An observatory's roof shell overhangs its side wall, and driven rain must be kept out of the gap by a rubber lip that this part carries from the eave beam, a welded aluminium box 50 mm wide with a level underside. Taking the beam's lower outer edge as datum, the wall's outer face lies 173 mm inward and its top 4 mm down; the lip grips a 1.5 mm edge, reaches 30 mm beyond it, and should press about 4 mm into the wall's face at least 80 mm below the wall's top. The shell's end frames stand 2945 mm apart, the shell moves outward and down as it opens, gusts press with 1 kPa, and 24 of the part are wanted a year.

A long, light bridge from beam to wall calls for one folded sheet. I choose 1.5 mm aluminium 5052-H32: it fits the lip's groove, folds without cracking, and welds to the beam. It is laser-cut and gets a single bend.

A flange 42 mm wide lies under the beam. From there a leg of 135 mm slopes inward and down at 37°, and ends 20 mm from the wall. Along that slope the 30 mm lip covers 30 × cos 37° = 24 mm, so the wall bends it back by about 4 mm. It touches more than 90 mm below the wall's top, and any water that gets this far runs down the outside.

Under 1 kPa the leg and the lip together bend the fold with 0.001 × 165² / 2 = 13.6 N mm per mm, which gives 36 MPa.

The length of 2913 mm leaves 16 mm at each end frame.

The part in FreeCAD (millimetres):

```python
"""Eave carrier. Bridges the shell's overhang, from under the eave beam."""

import math
import FreeCAD as App
import Part
from FreeCAD import Vector


def sin(a):
    return math.sin(math.radians(a))


def cos(a):
    return math.cos(math.radians(a))


def tan(a):
    return math.tan(math.radians(a))


def polar(r, a, centre=(0, 0)):
    return (centre[0] + r * cos(a), centre[1] + r * sin(a))


SHELL_IN = 1472.5
EAVE_T = 1.5
EAVE_SLOPE = 37
EAVE_FOOT = 46
EAVE_REACH = 135
EAVE_L = 2 * SHELL_IN - 32
BEND_R = 2  # inside radius


def at(point):
    """A point of the section, drawn in (y, z), at the start of the sheet."""
    return Vector(-EAVE_L / 2, *point)


EAVE_EDGE = polar(EAVE_REACH, 180 + EAVE_SLOPE, (-EAVE_FOOT, -EAVE_T / 2))  # 20 from the side wall when the roof is shut

back = (BEND_R + EAVE_T / 2) * tan(EAVE_SLOPE / 2)
bend = (-EAVE_FOOT + back, -EAVE_T - BEND_R)
square = 90 + EAVE_SLOPE  # across the sloping leg

top = [at(polar(BEND_R + EAVE_T, a, bend)) for a in (90, 90 + EAVE_SLOPE / 2, square)]
bottom = [at(polar(BEND_R, a, bend)) for a in (90, 90 + EAVE_SLOPE / 2, square)]
top_start, bottom_start = at((-4, 0)), at((-4, -EAVE_T))
top_end, bottom_end = at(polar(EAVE_T / 2, square, EAVE_EDGE)), at(polar(-EAVE_T / 2, square, EAVE_EDGE))

section = Part.Wire([
    Part.LineSegment(top_start, top[0]).toShape(),
    Part.Arc(*top).toShape(),
    Part.LineSegment(top[2], top_end).toShape(),
    Part.LineSegment(top_end, bottom_end).toShape(),
    Part.LineSegment(bottom_end, bottom[2]).toShape(),
    Part.Arc(*reversed(bottom)).toShape(),
    Part.LineSegment(bottom[0], bottom_start).toShape(),
    Part.LineSegment(bottom_start, top_start).toShape(),
])

result = Part.Face(section).extrude(Vector(EAVE_L, 0, 0))
Part.show(result)
```
